A towing vehicle's coupling pin slides in a sleeve, and this part carries that sleeve between the side walls. From the pin's axis, seats on both sides reach from 152 to 202 mm out, with M6 threads 162 out and 36 fore and aft. The walls' flanges start 175 out, 3 to 6 mm above the seats, with notches 16.2 wide and 6.1 deep in line with the pin. The deck lies 6 mm above the seats. The sleeve comes from below: its 66 mm pilot passes through, with M8 threads on a 64 mm square for the deck's screws and two M6 threads 44 fore and aft. The pin takes 2 kN fore or aft, 41 mm above the seats. The whole coupling must lift out upward. We need 240 a year.

The deck leaves 6 mm, so this is a flat 6 mm plate of 304, laser cut, with its M6 screws countersunk flush.

It is 349 wide, which passes between the flanges when the coupling is lifted out. A 16 mm tab at each end drops into the flange's notch and takes the tow force, so the screws needn't carry it in shear.

The pin's load acts 38 mm above the plate's middle: 2000 × 38 = 76 N m. Across screws 72 mm apart that is 530 N in each of two.

Two 60 mm windows leave strips 28 and 30 mm wide. Half the moment puts about 427 N into each strip, and 427 × 30 / 168 = 76 MPa. The push along the plate, 500 N in each strip, adds 500 × 30 / 784 = 19 MPa. The sum, 95 MPa, is well below the yield of 304. The central hole is 66.6 mm, which clears the sleeve's pilot by 0.3 mm all round; the two countersunk M6 screws beside it centre the sleeve.

The model, in CadQuery:

```python
"""Pin beam. Lies on two seats; its tabs pass the tow force into the walls' flanges."""

import cadquery as cq

PLATE = 6
CLEAR = {3: 3.4, 4: 4.5, 5: 5.5, 6: 6.6, 8: 9}
SUNK_HEAD = {4: 8.96, 6: 13.44}  # ISO 10642
WIDTH = 410
HALF = WIDTH / 2
FLANGE_EDGE = HALF - 30
BAY_HALF = 150
BEAM_END = 268
BEAM_HALF = FLANGE_EDGE - 0.5
BEAM_SCREWS = (324, 72)
TAB = 16
PIN_Y = 210
PIN_BOLTS = 64
PIN_CAP_D = 66
KEEP_SCREW_Y = 44


def grid(a, b, x=0, y=0):
    """The corners of an a by b pattern about (x, y)."""
    return [(x + i * a / 2, y + j * b / 2) for i in (-1, 1) for j in (-1, 1)]


near, far = BAY_HALF - PIN_Y, BEAM_END - PIN_Y

tabs = cq.Workplane("XY").rect(2 * (BEAM_HALF + PLATE), TAB).extrude(PLATE)
windows = (
    cq.Workplane("XY")
    .pushPoints([(-110, 0), (110, 0)])
    .rect(60, 60)
    .extrude(PLATE)
    .edges("|Z")
    .fillet(15)
)

beam = (
    cq.Workplane("XY")
    .moveTo(0, (near + far) / 2)
    .rect(2 * BEAM_HALF, far - near)
    .extrude(PLATE)
    .union(tabs)
    .faces(">Z")
    .workplane(origin=(0, 0, PLATE))
    .pushPoints([(0, 0)])
    .hole(PIN_CAP_D + 0.6)
    .pushPoints(grid(PIN_BOLTS, PIN_BOLTS))
    .hole(CLEAR[8])
    .pushPoints([(0, -KEEP_SCREW_Y), (0, KEEP_SCREW_Y), *grid(*BEAM_SCREWS)])
    .cskHole(CLEAR[6], SUNK_HEAD[6], 90)
    .cut(windows)
)

result = beam
```
